The low-voltage coil of a transformer is oblong, and a short circuit pushes its two straight sides inward. Props between coil and core limb must stop them, two on each side.

- Datum: the limb's axis at the coil's mid-height.
- The coil's bore lies at x = ±74 mm and is straight from y = -46 to 62. The coil is 590 high, with 560 of copper.
- The limb carries bands 25 mm wide at heights 0, ±153 and ±306. Their outer faces are at x = ±61. The props bear on these.
- Load at the first current peak: 0.65 MPa on 108 x 560 mm, or 39 kN a side.
- Cooling air rises through the same gap. Keep at least 60% of the straight side open.
- The props go in from above once the coil stands in place.
- They must insulate, at up to about 140 °C.
- 7,200 a year.

Each prop takes half a side's load, about 20 kN, and has to insulate. A plain bar of pultruded glass-polyester does both, and sawing to length is the only work on it.

It is 13 mm thick, the gap between the bands and the coil's bore. The 630 mm length backs the whole height of the copper and reaches onto the outermost bands, which begin at ±293.5. Each end covers 21.5 mm of its band and stops 13 mm short of the yokes, which lie at ±328. A bar of the coil's own 590 mm would end at ±295 and bear on only 1.5 mm.

Between bands the bar spans 128 mm as a beam. At 36 N/mm the moment is 36 x 128² / 10 = 59,000 N mm. On a section 16 wide and 13 thick that gives about 130 MPa, lengthwise, where the glass fibres run.

That holds only while the ends bear. With a 590 mm prop or a band 2 mm out of place, an end would hang free beyond the band at 153, with 114.5 mm of copper pushing on it: 36 x 114.5² / 2 = 236,000 N mm, or about 520 MPa, which can break it. At 630 mm the same 2 mm leaves 19.5 mm bearing, and even a prop that has sunk onto the lower yoke keeps 8.5 mm at its top.

The width of 16 mm leaves 76 of the 108 mm open to the air, or 70%. The corners are rounded by 1 mm.

The part in build123d (millimetres):

```python
"""Limb wedge. Props a straight side of the LV coil on the limb's bands against the inward force of a short circuit.

The origin is the bar's own middle. Four stand round a limb, at x = ±67.5 and y = -30 and 46 from its axis.
"""

from build123d import *

WEDGE_L = 630  # longer than the coil, so that the ends bear on the outermost bands; 13 short of the yokes
PACKETS = [(120, 72), (115, 77), (110, 81), (100, 88), (90, 93), (75, 99), (60, 105)]
CORE_W = PACKETS[0][0]
BAND_T = 1
LV_R = 76
FORMER_T = 2
STICK_R = 1
WEDGE_W, WEDGE_T = 16, LV_R - FORMER_T - CORE_W / 2 - BAND_T  # a slack wedge is packed out with glass tape
thickness = WEDGE_T
width = WEDGE_W

with BuildPart() as bar:
    with BuildSketch():
        RectangleRounded(thickness, width, STICK_R)
    extrude(amount=WEDGE_L / 2, both=True)

result = bar.part
```
